- Closes the rear end of the engine pedestal on a mower deck. Belts run inside: fingers must stay out and heat must get out.
- Datum: centreline y = 0, deck roof z = 0; mm.
- Pedestal: a folded channel, open downward, 288 wide inside. Its top's underside is at z = 122, and the inside fold radius is 8.
- Below runs a square tube across the deck, 40 high with 4 mm corner radii; its flat face ends at z = 36.
- Nearest moving part: a pulley 110 mm inside.
- No load but a knock from a boot or a branch.
- Grass dust and rain; 300 a year.

A flat plate does this job, so I laser-cut one from 2 mm DC01 sheet and need no folds. It fills the opening: 288 mm wide and 86 mm high, from the end of the tube's flat face to the underside of the pedestal's top. The upper corners have a 9 mm radius, 1 mm more than the fold, so the plate seats without grinding.

For the heat there are ten upright slots, 60 x 6 mm. A finger doesn't pass 6 mm, and the pulley is 110 mm further in. Together they open about 35 cm². A single window would let out more air but would need a mesh behind it.

The slots stand 16 mm apart, which leaves 10 mm bars. Above and below them 13 mm stays solid for the welds, and the row keeps well clear of the sides.

CAD program (CadQuery, mm):

```python
"""Pedestal rear. Drawn flat: x runs across from the centreline, y is up, and the deck roof (the brief's z = 0) lies at y = 140."""

import cadquery as cq

BRACKET = 6
DECK_TOP = 140
RIB = 40
RIB_R = 4
ENGINE_Z = 268
PEDESTAL_HALF = 150
PEDESTAL_R = 8
COVER_T = 2


def pedestal_end():
    """Keeps fingers out of the belts and lets their heat out."""
    half, low, top = PEDESTAL_HALF - BRACKET, DECK_TOP + RIB - RIB_R, ENGINE_Z - BRACKET
    return (
        cq.Workplane("XY", origin=(0, (low + top) / 2, 0))
        .rect(2 * half, top - low)
        .extrude(COVER_T)
        .edges("|Z and >Y")
        .fillet(PEDESTAL_R + 1)
        .faces(">Z")
        .workplane()
        .rarray(16, 1, 10, 1)
        .slot2D(60, 6, 90)
        .cutThruAll()
    )


result = pedestal_end()
```
